- Inside the paint knob of a spray gun, this part backs the needle's closing spring and ends the needle's travel.
- Datum: the flat floor of the knob's blind hole, 13 mm in diameter. Distances run forwards from it.
- Needle collar: its end face, 4.4 mm across, is 8.5 mm from the datum when the needle is shut. It must be stopped after 3.5 mm.
- Spring: 0.9 mm wire, 5.7 mm inside, 7.5 mm outside. Its other seat is 20.5 mm from the datum, and it needs to be 18.5 mm long when shut.
- The knob is unscrewed daily for cleaning, often over a sink. Nothing smaller than the spring may drop out loose.
- Worst load: 250 N from the collar, plus 21 N from the spring.
- 8,000 pieces a year, splashed with thinner.

Two distances set the form. The spring's seat must be 2 mm from the floor (20.5 less 18.5), and the collar must be met at 5 mm (8.5 less 3.5). So the part is a 2 mm flange with a 3 mm pin in front.

The flange is 12.8 mm across, loose by 0.2 mm in the knob, and lies flat on the floor. The pin is 5.85 mm at its root, 0.15 mm more than the spring's inside. The end coil grips it, so spring and stop come out as one piece. Ahead of that the pin tapers to 4.6 mm, which leads the coil on.

I turn it from brass C360. The collar's 250 N on a 4.4 mm face is about 16 MPa, which brass carries easily.

CAD program (FreeCAD, mm):

```python
"""Spring stop. The needle spring's end coil grips its pin.

Its origin is on the flange's front face, 2 mm ahead of the knob's floor; Z runs back towards the floor.
"""

import FreeCAD as App
import Part
from FreeCAD import Vector

KNOB_THREAD_D, KNOB_THREAD_PITCH = 14, 1
STOP_FLANGE = 2
STOP_PIN = 3
STOP_GRIP = 0.15
NEEDLE_SPRING_WIRE, NEEDLE_SPRING_OUTER = 0.9, 7.5

core_hole = KNOB_THREAD_D - KNOB_THREAD_PITCH
d, pin = core_hole - 0.2, NEEDLE_SPRING_OUTER - 2 * NEEDLE_SPRING_WIRE + STOP_GRIP

tip = Part.makeCone(4.6 / 2, pin / 2, STOP_PIN - 1, Vector(0, 0, -STOP_PIN))
grip = Part.makeCylinder(pin / 2, 1, Vector(0, 0, -1))
flange = Part.makeCylinder(d / 2, STOP_FLANGE)
stop = flange.multiFuse([grip, tip])

result = stop
Part.show(result)
```
